In a robot hand, one piece has to carry the four fingers' knuckle pin and tie it to the printed palm. Take the knuckle line as x, with y toward the palm's inside and z toward the wrist. The fingers stand at x = ±8.75 and ±26.25; each has a fork 6.8 mm wide inside, on a 2 mm pin at y = z = 0, and beside its middle a 1 mm link, from 2.1 to 3.1 mm off centre, on a 1.5 mm pin at y = 3.5, z = 3. As the fingers bend, their roots reach up to z = 7.6. The palm ends at z = 10, with a recess 1 mm deep for the piece's outline; the recess's floor is at z = 11, with M3 inserts at x = 0 and ±17.5, y = 1. Actuators of 10 mm diameter end there at y = -5, and their rods push each finger with up to 140 N, away from the palm. The piece must also stop a 12 mm motor at x = -23, y = 13 from sliding out of the palm. Sixty a year are needed, for left and right hands.

Four actuators at 140 N pull the piece off the palm with 560 N. Two fingers stand evenly about each outer M3 screw, 8.75 mm to either side, so each of these two screws takes about 280 N, and the middle one almost nothing. The screws lie only 1 mm from the pin's line, so they are pulled almost straight.

A 3 mm plate lies on the palm and carries four tongues, each 3.6 mm thick, which leaves room for the link in the fork. Above z = 3 the tongues start at y = 0.6, because the rods work on the other side. That sets the neck 3.5 mm off the pin: 140 N × 3.5 mm on a neck of 3.6 × 5.8 mm with the link pin's hole in it, plus the direct pull, gives about 34 MPa. The pin presses with 140 / (2 × 3.6) = 19 MPa. Printed nylon would creep at that pressure, so I mill it in 7075.

The plate reaches y = 12, so it covers part of the motor's end. Countersunk heads keep the finger side flat. The piece is symmetrical, so one part serves both hands.

The part in CadQuery (millimetres):

```python
"""Knuckle comb. Four tongues for the knuckle pin and the links' pins; drawn about the knuckle line. It also keeps the thumb servo in."""

import cadquery as cq

CLEAR = {2: 2.4, 2.2: 2.4, 2.5: 2.9, 2.9: 3.4, 3: 3.4, 4: 4.5, 5: 5.5, 6: 6.6}
FINGER_PITCH = 17.5
FINGERS = {name: (k - 1.5) * FINGER_PITCH for k, name in enumerate(("index", "middle", "ring", "little"))}
TONGUE = 1.8
LINK_ROOT = (3.5, 3)
PIVOT = 2
SMALL_PIN = 1.5
DRIVE_NOSE = 11
COMB, COMB_BAR = 3, (0.6, 12)
COMB_SCREWS = [(k * FINGER_PITCH, 1) for k in (-1, 0, 1)]  # on the palm's side of the line of the actuators' thrust


def comb_plate():
    """The bar and its screw lugs, with a cutter's radius in the corners between them."""
    low, high = COMB_BAR
    length = FINGERS["little"] - FINGERS["index"] + 2 * TONGUE
    base = cq.Workplane("XY", origin=(0, 0, DRIVE_NOSE - COMB))
    bar = base.center(0, (low + high) / 2).rect(length, high - low).extrude(COMB)
    lugs = base.pushPoints(COMB_SCREWS).circle(9 / 2).extrude(COMB)
    corners = cq.selectors.BoxSelector(
        (-FINGERS["little"], low - 0.1, 0), (FINGERS["little"], low + 0.1, DRIVE_NOSE)
    )
    return bar.union(lugs).edges("|Z").edges(corners).fillet(3)


top, edge = DRIVE_NOSE, COMB_BAR[0]
comb = comb_plate()

for x in FINGERS.values():
    tongue = (
        cq.Workplane("YZ", origin=(x, 0, 0))
        .moveTo(edge, top)
        .lineTo(edge, 3)
        .lineTo(-2, 3)
        .tangentArcPoint((-3, 2), relative=False)
        .lineTo(-3, 0)
        .tangentArcPoint((0, -3), relative=False)
        .lineTo(3.4, -3)
        .tangentArcPoint((6.4, 0), relative=False)
        .lineTo(6.4, top)
        .close()
        .extrude(TONGUE, both=True)
    )
    comb = comb.union(tongue)

pins = (
    cq.Workplane("YZ")
    .circle(PIVOT / 2)
    .moveTo(*LINK_ROOT)
    .circle(SMALL_PIN / 2)
    .extrude(40, both=True)
)
comb = comb.cut(pins)

# countersunk from the underside of the plate
underside = cq.Plane(origin=(0, 0, top - COMB), xDir=(1, 0, 0), normal=(0, 0, -1))
comb = (
    comb.copyWorkplane(cq.Workplane(underside))
    .pushPoints([(x, -y) for x, y in COMB_SCREWS])
    .cskHole(CLEAR[3], 2 * 1.15 * 3, 90)
)

result = comb
```
